This upright wall closes the left side of a bench instrument's chamber and carries its front panels; 1,000 are needed a year. Positions are given as distance forward of the case's back / height above the bench, in mm. The base's top is at 18.35; M4 screws come up through it at 110, 235 and 360 forward, 11 inside the wall's inner face. The bezel's boss, also 11 inside, ends at 275/324 on a plane sloping 47° down to the front, and takes a 3.5 mm screw. M4 screws enter from outside at 384/39, 394/90 and 427/139; the front panels' bosses end 15 mm ahead of these. A guard's flat journal, 12 x 3, turns at 265.5/192. M3 screws hold its block at 257.7/200 and 212, and a lamp socket at 270 and 282/291. Two 3.2 mm rivets hold a brace at 20/180.5 and 192.5. The roof is at 332. Ethanol and ultraviolet reach the inner face.

The wall carries light parts at many points, so one folded sheet does the work: 1.52 mm 5052 aluminium, laser-cut, bent and anodised dark against wiping.

A lip along the bottom, 282 mm long and 21 mm wide, turns inward onto the base. It has three 5.4 mm holes for self-clinching nuts, because the screws arrive from below and nobody can hold a nut there. At the top front an 18 mm wide tab is bent inward on a line that slopes 47°, so it lies flat against the bezel's boss; its 4.2 mm hole passes the 3.5 mm screw.

The front edge follows the two panels and, beside their bosses, stays 3 mm behind the planes of the boss ends. Between the panels it runs up to 22 mm ahead of the lower one's plane, where that panel bulges forward. The side screws get 5 mm holes, which leave M4 screws room to shift while the panels are lined up.

The guard's journal measures 12.4 mm across its corners, so it turns in a plain round hole of 12.7 mm. Both bends share an outer radius of 3.04 mm and need one tool.

The model, in build123d:

```python
"""Left wall. y = 0 is the case's back, with the front toward -y; z = 0 is the bench; the wall's inner face is at x = -189."""

from math import hypot
from build123d import *

RIGHT = (1, 0, 0)
DOWN = (0, 0, -1)
CLEAR = {3: 3.4, 4: 4.5}
SHEET = 1.52
BEND = 2 * SHEET  # outer radius of a bend


def grid(xs, ys):
    return [(x, y) for x in xs for y in ys]


def side_view(frame, y, z):
    return tuple((frame * Pos(0, y, z)).position)[1:]


FOOT_H = 12
BASE_T = 6.35
FLOOR = FOOT_H + BASE_T
RIVET_HOLE = 3.4
LOCK_Z = 194
FACE, CHIN = Pos(0, -317, 303) * Rot(47, 0, 0), Pos(0, -408, 5) * Rot(102, 0, 0)
BOSS_Z, BOSS_X, BEZEL_BOSS_Y, APRON_BOSS_Y = -16, (-178, 129), (44, -195), (28, 80)
ANGLE_NUT_Z = -15
WALL_X, WALL_TOP, WALL_BACK, WALL_LIP, WALL_TAB, WALL_SCREW_Y = (-189, 140), 330, -10, 21, 9, (-110, -235, -360)  # inner faces
CLINCH_HOLE = 5.4
DECK_Z = FLOOR + 100
BRACE_RIVETS = grid((-20,), (LOCK_Z - 13.5, LOCK_Z - 1.5))
GUARD_Y = -265.5
GUARD_T = 3
GUARD_PIVOT = 192
GUARD_TAB = 12
GUARD_BLOCK = (15.875, 12.7, 32)
GUARD_BLOCK_SCREWS = (200, 212)
LAMP_AT = (-276, 288)
SOCKET_SCREWS = (-6, 6)
WALL_SCREWS = grid(BOSS_X, WALL_SCREW_Y)
ANGLE_ROWS = ((CHIN, APRON_BOSS_Y), (FACE, BEZEL_BOSS_Y[1:]))
GUARD_BLOCK_Y = GUARD_Y + GUARD_T / 2 + GUARD_BLOCK[1] / 2


def each(places, points, z=0):
    return [place * Pos(*p, z) for place in places for p in points]


def drill(places, d, depth=None):
    with Locations(*places):
        Hole(d / 2, depth)


def flange(a, b, out, up, length=0, t=SHEET):
    """A square bend and its leg on the edge from a to b of the sheet's face that looks up."""
    along = Vector(b) - Vector(a)
    with BuildPart() as leg:
        with BuildSketch(Plane(origin=Vector(a) + Vector(up) * t, x_dir=out, z_dir=Vector(out).cross(Vector(up)))):
            Circle(2 * t)
            Circle(t, mode=Mode.SUBTRACT)
            Rectangle(2 * t, 2 * t, align=(Align.MIN, Align.MAX), mode=Mode.INTERSECT)
            if length:
                with Locations((t, 0)):
                    Rectangle(t, length - t, align=Align.MIN)
        extrude(amount=along.length, dir=along.normalized())
    return leg.part


x = WALL_X[0]
inward = RIGHT
back = WALL_BACK

seat = FLOOR + BEND
chin = [side_view(CHIN, y, BOSS_Z - BEND) for y in (APRON_BOSS_Y[0] - WALL_TAB, APRON_BOSS_Y[1] + WALL_TAB)]
slope = [side_view(FACE, y, BOSS_Z - BEND) for y in (BEZEL_BOSS_Y[1] - WALL_TAB, BEZEL_BOSS_Y[0] + WALL_TAB)]
with BuildPart() as side:
    with BuildSketch(Plane.YZ.offset(x)):
        Polygon((back, seat), (back, WALL_TOP), (-250, WALL_TOP), *slope[::-1], (slope[0][0] + 4, DECK_Z), *chin[::-1], (chin[0][0] + 3, seat), align=None)
        with Locations((GUARD_Y, GUARD_PIVOT)):
            Circle(hypot(GUARD_TAB, GUARD_T) / 2 + 0.15, mode=Mode.SUBTRACT)
        with Locations([(GUARD_BLOCK_Y, z) for z in GUARD_BLOCK_SCREWS] + [(LAMP_AT[0] + d, LAMP_AT[1] + 3) for d in SOCKET_SCREWS]):
            Circle(CLEAR[3] / 2, mode=Mode.SUBTRACT)
        with Locations(BRACE_RIVETS):
            Circle(RIVET_HOLE / 2, mode=Mode.SUBTRACT)
        with Locations([side_view(frame, y, BOSS_Z + ANGLE_NUT_Z) for frame, ys in ANGLE_ROWS for y in ys]):
            Circle(5 / 2, mode=Mode.SUBTRACT)
    extrude(amount=SHEET, dir=-Vector(inward))
    add(flange((x, -372, seat), (x, -90, seat), DOWN, inward, WALL_LIP))
    add(flange(*[(x, *side_view(FACE, BEZEL_BOSS_Y[0] + d, BOSS_Z - BEND)) for d in (-WALL_TAB, WALL_TAB)], Plane(FACE).z_dir, inward, WALL_LIP))
    drill(each([FACE], grid(BOSS_X, BEZEL_BOSS_Y[:1]), BOSS_Z), 4.2, SHEET)
    drill([(*p, FLOOR + SHEET) for p in WALL_SCREWS], CLINCH_HOLE, SHEET)

result = side.part
```
